A robot carriage must tell two fixed switches where it is. Design the piece on the carriage that works them.

It sits on a block, held by two M6 screws 36 mm apart along the track. Datum is the middle of the block's top. Seen from above, x points right, off the track; y points up the page, toward the carriage's outer end.
- A fixed cover fills x = 21 to 90, up to 9 mm below the datum.
- A proximity switch looks up at x = 132, 39 mm below the datum, and senses steel within 8 mm. At home it is at y = 75 and must be on.
- A limit switch has a 17.5 mm roller at x = 159 to 166, its middle 17 mm below the datum, on a 60 mm lever that swings along y. At home it is at y = 145. It must trip soon after home and stay pressed for 134 mm of overrun, at up to 1 m/s.
- The bed's end plate, 16 mm thick, stands across the track out to x = 153, up to 4 mm below the datum. Its inner face is at y = 255 at home, and at y = 121 after the overrun.

30 a year.

The flag has to step over the cover and come down again, so it is a folded strip: level over the cover with 9 mm to spare, down at x = 99, then out to x = 173 as a blade. I use 4.76 mm S355, laser-cut and folded, 60 mm wide along the track.

The blade's underside lies 34 mm below the datum, 5 mm above the proximity switch and within its 8 mm. A tongue runs on to y = 80, so at home it covers all but the last 3 mm of the switch's face.

Beyond it, a ramp 17 mm wide rises at 30 degrees over the roller's track. It starts at x = 156, to pass 3 mm outside the end plate in the overrun. Its end starts just above the roller, so the roller meets the slope and not an edge. The lever is still struck: it stands upright and can at first only move along y, so the roller takes up the carriage's full speed at the first touch. The switch must be rated for 1 m/s on a 30 degree ramp; check this in its data sheet before it is ordered. The roller then runs under the blade, which holds it down to the end of the overrun.

Two 6.6 mm holes take the screws, and the part is powder-coated.

The part in FreeCAD (millimetres):

```python
"""Far flag."""

import math

import FreeCAD as App
import Part
from FreeCAD import Vector

T2 = 1.9
T3 = 3.04
T5 = 4.76
T6 = 6.35
BEND_R = {T2: 4, T3: 4, T5: 9, T6: 8}
CLEAR = {4: 4.5, 5: 5.5, 6: 6.6, 8: 9, 10: 11, 12: 13.5}
SEAT_TOP = 1050
GUIDE_H = 45
DECK_T = 25
DECK_Z = SEAT_TOP + GUIDE_H
DECK_TOP = DECK_Z + DECK_T
FLAG_L = 60
FLAG_HOLES = 36
FLAG_X = 147
FLAG_BLOCK_W = 30
FLAG_BLOCK_H = 27
FLAG_DROP_X, FLAG_TIP_X, FLAG_Z = 246, 320, 1113
BLADE_X, BLADE_LEAD, RAMP_X, RAMP_ROOT, RAMP_L, RAMP_ANGLE = 266, 50, 303, 55, 56, 30


def bent_section(t, *points):
    """The section of a sheet whose middle plane runs through the points."""
    line = [Vector(*p) for p in points]
    ways = [(b - a).normalize() for a, b in zip(line, line[1:])]
    normal = ways[0].cross(ways[1]).normalize()
    lefts = [normal.cross(w) * (t / 2) for w in ways]
    shifts = [lefts[0], *((a + b) / (1 + a.dot(b) / a.dot(a)) for a, b in zip(lefts, lefts[1:])), lefts[-1]]
    first, last = [Part.LineSegment(p - s, p + s).toShape() for p, s in ((line[0], shifts[0]), (line[-1], shifts[-1]))]
    sides = []
    for side in (-1, 1):
        edges = []
        start = line[0] + shifts[0] * side
        for p, s, a, b in zip(line[1:], shifts[1:], ways, ways[1:]):
            corner = p + s * side
            inside = a.cross(b).dot(normal) * side > 0
            radius = BEND_R[t] if inside else BEND_R[t] + t
            half = a.getAngle(b) / 2
            reach = radius * math.tan(half)
            middle = corner + (b - a).normalize() * (radius / math.cos(half) - radius)
            edges.append(Part.LineSegment(start, corner - a * reach).toShape())
            edges.append(Part.Arc(corner - a * reach, middle, corner + b * reach).toShape())
            start = corner + b * reach
        edges.append(Part.LineSegment(start, line[-1] + shifts[-1] * side).toShape())
        sides.append(edges)
    return Part.Face(Part.Wire([*sides[0], last, *sides[1][::-1], first]))


def make_flag():
    """Reaches over the cover. Its blade damps the home switch; past the stroke its ramp presses the limit switch's roller under the blade."""
    drop, tip, blade = FLAG_DROP_X - FLAG_X, FLAG_TIP_X - FLAG_X, FLAG_Z - DECK_TOP - FLAG_BLOCK_H + T5 / 2
    side = -FLAG_L / 2
    sheet = bent_section(
        T5, (-FLAG_BLOCK_W / 2, side, T5 / 2), (drop, side, T5 / 2), (drop, side, blade), (tip, side, blade)
    ).extrude(Vector(0, FLAG_L, 0))

    lead = Part.makeBox(
        FLAG_TIP_X - BLADE_X, BLADE_LEAD, T5, Vector(BLADE_X - FLAG_X, FLAG_L / 2, blade - T5 / 2)
    )

    ramp_x = RAMP_X - FLAG_X
    root = FLAG_L / 2 + RAMP_ROOT
    angle = math.radians(RAMP_ANGLE)
    ramp = bent_section(
        T5,
        (ramp_x, root + RAMP_L * math.cos(angle), blade + RAMP_L * math.sin(angle)),
        (ramp_x, root, blade),
        (ramp_x, 0, blade),
    ).extrude(Vector(FLAG_TIP_X - RAMP_X, 0, 0))

    flag = sheet.fuse([lead, ramp]).removeSplitter()
    corner = Vector(tip, side, blade)
    flag = flag.makeFillet(3, [e for e in flag.Edges if e.CenterOfMass.distanceToPoint(corner) < 0.01])

    holes = [Part.makeCylinder(CLEAR[6] / 2, T5 + 2, Vector(0, y, -1)) for y in (-FLAG_HOLES / 2, FLAG_HOLES / 2)]
    return flag.cut(holes)


result = make_flag()
Part.show(result)
```
